- Job: stop a flat cable from being pulled out of a small electronics housing, before the pull reaches plug or solder.
- Cable: wires in a braided polyester sleeve, 4.5 x 1.5, running straight through the part.
- Housing wall: a notch 4.9 wide, open at the top, through which the cable leaves. The part drops in behind it from above.
- Tightest seat behind a wall: 8.8 wide and 2.8 along the cable. Its bottom is 1.35 below the cable's middle, and the part rests on it.
- Load: a 20 N tug along the cable.
- Sweat, and bending of the cable just outside.
- 400 a year, one at each end of two cables.

A clip or a knot would slip on a soft braid or crush it, so I mould the stop directly onto the cable. The melt goes through the braid and round the wires. Hard TPU is tough enough to bear on an edge and still kind to the wires. The shape is a plain block, so a small two-part hand mould does it, with the cable lying straight across the parting.

At 8.5 wide against a 4.9 notch, each side has 1.8 to bear on. Over the full 2.7 height that is about 10 mm², or 2 MPa at 20 N. Length along the cable is 2.5, which gives 30 mm² of grip round the sleeve, 0.7 MPa in shear.

The height puts 0.6 of TPU above and below the cable and sets the block on the bottom of its seat. It has 0.15 of play all round in plan, and its upright corners are rounded to 0.3 so that it drops in.

CAD program (CadQuery, mm):

```python
"""Link grommet. Hard TPU, moulded onto the link; the link runs along y from its inner end."""

import cadquery as cq

LINK_WIDE = 4.5
LINK_THICK = 1.5
GROMMET_WIDE = 8.5
GROMMET_LONG = 2.5
GROMMET_HIGH = 2.7

result = (
    cq.Workplane("XY")
    .box(GROMMET_WIDE, GROMMET_LONG, GROMMET_HIGH, centered=(True, False, True))
    .edges("|Z")
    .fillet(0.3)
    .cut(cq.Workplane("XY").box(LINK_WIDE, 2 * GROMMET_LONG, LINK_THICK))
)
```
